Please design the block that carries a turntable and lets its cables out underneath. Ten a year.

Datum: the turntable's axis, z = 0 on a 10 mm steel base plate. The plate has a 200 mm window, M10 threads on a 198 mm square, and takes 6 mm dowels at (99, 60) and (-99, -60).

The housing's foot rests at z = 40, with a spigot 189.92 mm across and 8 long, M8 screws on a 164 mm square that reach 18.4 mm in, and a dowel at (-82, 64).

A turning 30 mm tube ends at z = 22 on the axis. A 30 × 47 × 7 lip seal must part the gear grease above from five cables below, up to 8 mm thick. They need slack room about 170 across and 20 high, and leave towards +y at x = 60. A 198 mm round lid closes this room.

Loads: 309 N m about the axis, 155 N m tipping.

The block has to centre the housing, hold the seal and house the cables within 40 mm. I mill it from aluminium 6061 plate, 220 mm square, in two set-ups.

The top recess, 190 mm across and 8.5 deep, centres the spigot and catches spent grease. It and the 47 mm seal seat are cut in the same set-up, so the tube runs true in its seal.

From below, a well 174 mm across and 23 deep gives the cables their slack, and an 18 mm channel leads them out. An 8.5 mm floor remains between grease and cables; under the seal a 1.2 mm lip stops it from falling through.

At the M8 screws, 116 mm from the axis, the peak torque is 309 / 0.116 / 4 = 670 N each, which clamping friction carries. Their threads are 21 mm deep. The M10 heads are sunk 14.5 mm, so 35 mm screws use nearly all of the base plate's thread. Four M4 threads on a 186 mm circle take the lid.

The model, in build123d:

```python
"""Adapter block."""

import math
from typing import NamedTuple
from build123d import *

DOWEL_GRIP = 0.02  # the part that keeps a dowel is reamed so much under size
LEAD_IN = 0.5
PITCH = {3: 0.5, 4: 0.7, 5: 0.8, 6: 1, 8: 1.25, 10: 1.5}
CORE = {3: 2.5, 4: 3.3, 5: 4.2, 6: 5, 8: 6.8, 10: 8.5}
CLEARANCE = {3: 3.4, 4: 4.5, 5: 5.5, 6: 6.6, 8: 9, 10: 11}
COUNTERBORE = {4: 8, 5: 9.5, 6: 11, 8: 14, 10: 17.5}
DRILL_POINT = 140
DOWEL, DOWEL_L = 6, 16
DOWEL_DEPTH = DOWEL_L / 2 + 0.5
BLOCK, BLOCK_H, BLOCK_CORNER = 220, 40, 5
BLOCK_PITCH = 198
SUMP_D, SUMP_DEPTH, SUMP_LEAD_IN = 190, 8.5, 1  # centres the housing and catches the gears' spent grease
FOOT_PITCH = 164
TUBE_SEAL_D = 47
TUBE_SEAL_SEAT = 7.3
TUBE_SEAL_SHOULDER_D = 40
WELL_D, WELL_DEPTH, WELL_EXIT_X, WELL_EXIT = 174, 23, 60, 18  # the cables lie slack in a well under the block
LID_PCD = 186
UP, DOWN = (0, 0, 1), (0, 0, -1)
ON = (Align.CENTER, Align.CENTER, Align.MIN)
UNDER = (Align.CENTER, Align.CENTER, Align.MAX)


class Holes(NamedTuple):
    """A pattern of like holes: their mouths, and the way out of the face."""

    kind: str  # drill, ream or tap
    d: float
    depth: float
    at: list
    out: tuple = UP
    through: bool = True
    head_d: float = 0  # counterbore, or countersink if it has no depth
    head_depth: float = 0
    fine: float = 0  # pitch of a fine thread

    @property
    def pitch(self):
        return self.fine or PITCH[self.d]

    @property
    def drill_d(self):
        if self.kind == "tap":
            return self.d - self.fine if self.fine else CORE[self.d]
        return self.d if self.kind == "drill" else round(self.d) - (0.25 if self.d > 13 else 0.2)

    @property
    def drill_depth(self):
        if self.through or self.kind == "drill":
            return self.depth
        return self.depth + (2.5 * self.pitch if self.kind == "tap" else 0.5)

    @property
    def mouth_d(self):
        """Outer diameter of the countersink or lead-in."""
        if self.head_d:
            return 0 if self.head_depth else self.head_d
        return 0 if self.kind == "drill" else self.d + 0.8

    def places(self, lift=0):
        """Where the heads of its screws bear."""
        return [Plane(origin=p, z_dir=self.out).offset(lift - self.head_depth).location for p in self.at]

    def placed(self, at):
        """The same holes, moved to that location."""
        return self._replace(at=[tuple((at * Pos(p)).position) for p in self.at], out=tuple((at * Pos(self.out)).position - at.position))

    def threads(self):
        ends = [(Vector(p), Vector(p) - Vector(self.out) * self.depth) for p in self.at]
        return [{"male": False, "d": self.d, "pitch": self.pitch, "from": a, "to": b} for a, b in ends]


def tapped(d, depth, at, out=UP, through=False, fine=0):
    return Holes("tap", d, depth, at, out, through, fine=fine)


def reamed(d, depth, at, out=UP, through=False):
    return Holes("ream", d, depth, at, out, through)


def clearance(screw, depth, at, out=UP, sunk=0):
    return Holes("drill", CLEARANCE[screw], depth, at, out, head_d=COUNTERBORE[screw] if sunk else 0, head_depth=sunk)


def dowelled(at, out=UP, tight=False):
    return reamed(DOWEL - DOWEL_GRIP * tight, DOWEL_DEPTH, at, out)


def drill(*patterns):
    """Cuts hole patterns into the part that is being built."""
    for holes in patterns:
        with Locations(*[Plane(origin=p, z_dir=holes.out) for p in holes.at]):
            Cylinder(holes.d / 2, holes.depth, align=UNDER, mode=Mode.SUBTRACT)
            if holes.head_depth:
                Cylinder(holes.head_d / 2, holes.head_depth, align=UNDER, mode=Mode.SUBTRACT)
            if holes.mouth_d:
                Cone(holes.d / 4, holes.mouth_d / 2, holes.mouth_d / 2 - holes.d / 4, align=UNDER, mode=Mode.SUBTRACT)
            if not holes.through:
                if holes.drill_depth > holes.depth:
                    Cylinder(holes.drill_d / 2, holes.drill_depth, align=UNDER, mode=Mode.SUBTRACT)
                with Locations((0, 0, -holes.drill_depth)):
                    Cone(0, holes.drill_d / 2, holes.drill_d / 2 / math.tan(math.radians(DRILL_POINT / 2)), align=UNDER, mode=Mode.SUBTRACT)


def grid(x_pitch, y_pitch, z, x=0, y=0):
    return [(x + i * x_pitch / 2, y + j * y_pitch / 2, z) for i, j in ((1, 1), (-1, 1), (-1, -1), (1, -1))]


def polar(pcd, angles, z, x=0):
    return [(x + pcd / 2 * math.cos(math.radians(a)), pcd / 2 * math.sin(math.radians(a)), z) for a in angles]


def circle(pcd, count, z, start=0, x=0):
    return polar(pcd, [start + 360 * k / count for k in range(count)], z, x)


def round_step(d, z, height, mode=Mode.ADD):
    """A boss or a bore on the z axis, from z over that height, which may be negative."""
    with Locations((0, 0, z)):
        Cylinder(d / 2, abs(height), align=ON if height > 0 else UNDER, mode=mode)


def lead_in(part, d, z, size=LEAD_IN):
    """Chamfers the round edge of that diameter at height z."""
    rims = part.edges().filter_by(GeomType.CIRCLE).filter_by(lambda e: abs(e.radius - d / 2) < 1e-3 and abs(e.arc_center.Z - z) < 1e-3)
    chamfer(rims, size)


def block_dowels(z):
    return [(s * BLOCK_PITCH / 2, s * 60, z) for s in (1, -1)]


def housing_dowel(z):
    return [(-FOOT_PITCH / 2, 64, z)]


BLOCK_SCREWS = clearance(10, BLOCK_H, grid(BLOCK_PITCH, BLOCK_PITCH, BLOCK_H), sunk=14.5)  # they take all but the last half millimetre of the base plate
BLOCK_HOLES = [BLOCK_SCREWS, tapped(8, 21, grid(FOOT_PITCH, FOOT_PITCH, BLOCK_H)), dowelled(housing_dowel(BLOCK_H), tight=True), dowelled(block_dowels(0), DOWN, tight=True),
               tapped(4, 9, circle(LID_PCD, 4, 0), DOWN)]
SUMP_Z = BLOCK_H - SUMP_DEPTH


def block_outline():
    with BuildSketch() as outline:
        Rectangle(BLOCK, BLOCK)
        chamfer(outline.vertices(), BLOCK_CORNER)
    return outline.sketch


def well_exit():
    with BuildSketch() as outline:
        with Locations((WELL_EXIT_X, WELL_D / 2)):
            SlotCenterToCenter(WELL_D / 2, WELL_EXIT, rotation=90)
    return outline.sketch


with BuildPart() as block:
    extrude(block_outline(), amount=BLOCK_H)
    round_step(SUMP_D, BLOCK_H, -SUMP_DEPTH, Mode.SUBTRACT)
    lead_in(block, SUMP_D, BLOCK_H, SUMP_LEAD_IN)
    round_step(WELL_D, 0, WELL_DEPTH, Mode.SUBTRACT)
    extrude(well_exit(), amount=WELL_EXIT, mode=Mode.SUBTRACT)
    round_step(TUBE_SEAL_D, SUMP_Z, -TUBE_SEAL_SEAT, Mode.SUBTRACT)
    lead_in(block, TUBE_SEAL_D, SUMP_Z)
    Hole(TUBE_SEAL_SHOULDER_D / 2)
    drill(*BLOCK_HOLES)

result = block.part
```
